A servo motor swings a robot arm about its base through one gear pair and a reducer. This part is the gear on the motor's shaft. Levels count from the motor's mounting face, along the shaft.

- Shaft: 22 mm across, from a 24 mm shoulder at 7 mm to its end at 55 mm, with an M8 thread in the end.
- Key: 6 mm wide, from 11 to 53 mm, standing 2.4 mm above the shaft.
- Mating wheel: hardened steel, 70 teeth, module 2.5, 20° pressure angle, its face from 41 to 61 mm, its axis 120 mm from the shaft's.
- Room: 79 mm across, with a floor at 72 mm that nothing turning may touch.
- Load: 18 N m at peak, reversing, at up to 2,800 rpm, in grease.
- It must not work loose or creep along the shaft.
- 300 a year.

The centre distance fixes the teeth: 2 × 120 / 2.5 − 70 = 26. They are 22 mm wide, 1 mm past the wheel at each end.

Peak force is 18 / 0.0325 = 554 N, which bends the teeth by only about 554 / (20 × 2.5 × 0.35) = 32 MPa. Wear against a hardened wheel decides, so the gear is 16MnCr5, hobbed and case-hardened. The 42 mm hub is smaller than the 58.75 mm root circle, so the hob runs out freely.

The hub reaches back to the shaft's shoulder, and an M8 screw clamps it there through a 4 mm end washer. The washer sits in a recess 30 mm wide and 5 mm deep. On a flush end the screw head would reach 62 + 4 + 8 = 74 mm and hit the floor; now it ends at 69.

The bore is relieved to 29 mm over 14 mm of its middle, deeper than the keyway. That leaves two 18 mm lands, each ground and gauged from its own end.

The model, in CadQuery:

```python
"""J1 pinion: z = 0 is its toothed end, at level 62, and z runs back toward the motor, to the hub's end at level 7."""

import math
import cadquery as cq


def polar(r, angle):
    return r * math.cos(math.radians(angle)), r * math.sin(math.radians(angle))


LEAD_IN = 0.5
SERVO_130_SHAFT, SERVO_130_KEY = 22, 6
MODULE = 2.5
PINION_TEETH = 26
BACKLASH = 0.1
PINION_W = 22
PINION_HUB_D = 42
PINION_LENGTH = 55
PINION_RECESS_D = 30
PINION_RECESS = 5
PINION_RELIEF_D, PINION_RELIEF = 29, (23, 37)  # parts bore and keyway into two short lands, each gauged from its own end


def gear_outline(teeth):
    """Involute teeth of 20 degrees, the first on +x."""
    pitch, pressure = MODULE * teeth / 2, math.radians(20)
    base, root, tip = pitch * math.cos(pressure), pitch - 1.25 * MODULE, pitch + MODULE
    middle = (base + tip) / 2

    def half(r):
        roll = math.acos(min(base / r, 1))
        return math.degrees((math.pi * MODULE / 2 - BACKLASH) / (2 * pitch) + math.tan(pressure) - pressure - math.tan(roll) + roll)

    outline = cq.Workplane("XY").moveTo(*polar(root, -half(base)))
    for k in range(teeth):
        mid = 360 * k / teeth
        outline = (
            outline.lineTo(*polar(base, mid - half(base)))
            .threePointArc(polar(middle, mid - half(middle)), polar(tip, mid - half(tip)))
            .lineTo(*polar(tip, mid + half(tip)))
            .threePointArc(polar(middle, mid + half(middle)), polar(base, mid + half(base)))
            .lineTo(*polar(root, mid + half(base)))
            .lineTo(*polar(root, mid + 360 / teeth - half(base)))
        )
    return outline.close()


def key_top(shaft, key):
    return shaft / 2 + 0.4 * key


# toothed rim, its tips chamfered at both ends
blank = (
    cq.Workplane("XY")
    .circle(MODULE * (PINION_TEETH + 2) / 2 + 0.02)
    .extrude(PINION_W)
    .edges("%CIRCLE")
    .chamfer(LEAD_IN)
)
rim = gear_outline(PINION_TEETH).extrude(PINION_W).intersect(blank)

hub = (
    cq.Workplane("XY", origin=(0, 0, PINION_W))
    .circle(PINION_HUB_D / 2)
    .extrude(PINION_LENGTH - PINION_W)
    .faces(">Z")
    .edges()
    .chamfer(LEAD_IN)
)

# recess, bore and relief, with their lead-ins
recess_r, bore_r, relief_r = PINION_RECESS_D / 2, SERVO_130_SHAFT / 2, PINION_RELIEF_D / 2
bore = (
    cq.Workplane("XZ")
    .polyline([
        (0, 0),
        (recess_r + LEAD_IN, 0),
        (recess_r, LEAD_IN),
        (recess_r, PINION_RECESS),
        (bore_r + LEAD_IN, PINION_RECESS),
        (bore_r, PINION_RECESS + LEAD_IN),
        (bore_r, PINION_RELIEF[0]),
        (relief_r, PINION_RELIEF[0]),
        (relief_r, PINION_RELIEF[1]),
        (bore_r, PINION_RELIEF[1]),
        (bore_r, PINION_LENGTH - LEAD_IN),
        (bore_r + LEAD_IN, PINION_LENGTH),
        (0, PINION_LENGTH),
    ])
    .close()
    .revolve(360, (0, 0), (0, 1))
)

# DIN 6885 keyway on +x
keyway = cq.Workplane("XY", origin=(0, 0, PINION_RECESS)).box(
    key_top(SERVO_130_SHAFT, SERVO_130_KEY) + 0.4,
    SERVO_130_KEY,
    PINION_LENGTH - PINION_RECESS,
    centered=(False, True, False),
)

result = rim.union(hub).cut(bore).cut(keyway)
```
